The steel cover of an indoor switch box swings 190 degrees on two hinges, and this is the half of the hinge that stays on the box's side wall; it must also pass earth current from the cover's pin to the box. The 4 mm pin runs parallel to the wall, 4.1 mm off it and 17 mm below the rim, the cover's own leaf has two knuckles of 7.2 mm diameter with 18.6 mm between them, and the shut cover's edge comes down to 4.7 mm above the pin's axis. The cover weighs about 1.5 kg, so when it is shut each hinge carries 1.5 x 9.81 / 2 = 7.4 N. Fully open, the cover stops with its rounded top edge against this leaf, 15 mm below the pin's axis; where it lies out level, its weight acts 114 mm from the pin and pulls each hinge off the wall with 7.4 x 114 / 15 = 56 N. There are also occasional pushes on the open cover; make 4,000 a year.

A single piece of 2 mm DC01, laser cut and curled at one edge, makes both the bearing and the plate that is welded to the wall.

- **Curl:** the bore is 4.2 mm for the 4 mm pin. With 2 mm of sheet round it, the outer radius is 4.1 mm, so flat and curl lie in line against the wall. The top of the curl stays 0.6 mm below the shut cover's edge.
- **Mouth:** the curl runs through 280 degrees. Its opening of about 1.4 mm is too narrow for the pin.
- **Knuckle:** 18 mm wide, it has 0.3 mm of play at each end.
- **Flat:** it is 37 mm long and begins 4.8 mm below the axis, 1.2 mm clear of the cover's knuckles.
- **Earth:** the bore is masked during painting, so that bare steel touches the pin.

The weak spot is a push on the cover when it is fully open. By estimate about 28 N bends the hinges, which is still to be tested.

CAD program (OpenSCAD, mm):

```openscad
// Box leaf. The pin's axis is z, +y points to the box's rim, and the wall lies at x = 4.1.

$fn = 96;

HINGE_L = 37;
KNUCKLE = 18;
CURL = 2.1;
t = 2;
reach = 19;
knuckles = [0];
width = KNUCKLE;
curl_angle = 280;

function arc(r, from, to) =
    [for (i = [0 : $fn]) let (a = from + (to - from) * i / $fn) r * [cos(a), sin(a)]];

// Straight strip that runs into the open curl around the pin
module knuckle_profile() {
    polygon(concat(
        [[CURL, -reach], [CURL + t, -reach]],
        arc(CURL + t, 0, curl_angle),
        arc(CURL, curl_angle, 0)
    ));
}

module leaf() {
    union() {
        for (z = knuckles)
            translate([0, 0, z])
                linear_extrude(height = width, center = true)
                    knuckle_profile();

        translate([CURL, -reach, -HINGE_L / 2])
            cube([t, reach - 4.8, HINGE_L]);
    }
}

leaf();
```
